Two tapered bearings carry a gear on a fixed 19.03 mm shaft, and this piece keeps their inner rings apart. Its length sets the bearings' end play, which should be 0.05 to 0.15 mm. Bearings and press fits vary, so the length needed runs from 24.45 to 25.3 mm.

Each inner ring offers a flat end face 26 mm across. The roller cage starts 1.15 mm behind that face and reaches 36.4 mm across; it must not be touched. The gear turns round the piece with a 40 mm bore.

At assembly the piece lies loose in that bore, and the shaft is pushed through last. The shaft's leading end tapers by 1 mm a side. Thrust is 1.0 kN, in oil. 3,000 sets a year.

End play within 0.1 mm can't come from one fixed length, so this sleeve is turned from C45 bar and its ends are ground to 13 lengths in 0.07 mm steps. The nominal one is 24.52 mm.

The outside is 36 mm. In the 40 mm bore the sleeve can then drop only 2 mm from centre. A 1.2 mm countersink at each end of the 19.25 bore, together with the shaft's own taper, is enough for the shaft to find the hole and lift the sleeve.

At full diameter the ends would stand close against the roller cages. A 4.5 mm bevel cuts each end face down to 27 mm across, so it bears on the ring and leaves the cage free. The contact is about 160 mm². The gear's thrust passes it by, since it pushes the rings outward, against the housing.

The model, in CadQuery:

```python
"""Cone spacer."""

import cadquery as cq

CHEEKS = 63
CONE_W = 16.64
FIXED_SHIM_T = 1.5
PICKED_SHIM_T = 3.7
CONE_1, CONE_2 = FIXED_SHIM_T - CHEEKS / 2, CHEEKS / 2 - PICKED_SHIM_T
CONE_SPACER_L = CONE_2 - CONE_1 - 2 * CONE_W
CONE_SPACER_BORE, CONE_SPACER_D, CONE_SPACER_ENDS = 19.25, 36, (1.2, 4.5)  # the gear's waist keeps it where its countersinks find the idler shaft

inner, outer = CONE_SPACER_BORE / 2, CONE_SPACER_D / 2
sink, bevel = CONE_SPACER_ENDS

result = (
    cq.Workplane("XY")
    .circle(outer)
    .circle(inner)
    .extrude(CONE_SPACER_L)
    .faces("|Z")
    .edges(cq.selectors.RadiusNthSelector(-1))
    .chamfer(bevel)
    .faces("|Z")
    .edges(cq.selectors.RadiusNthSelector(0))
    .chamfer(sink)
)
```
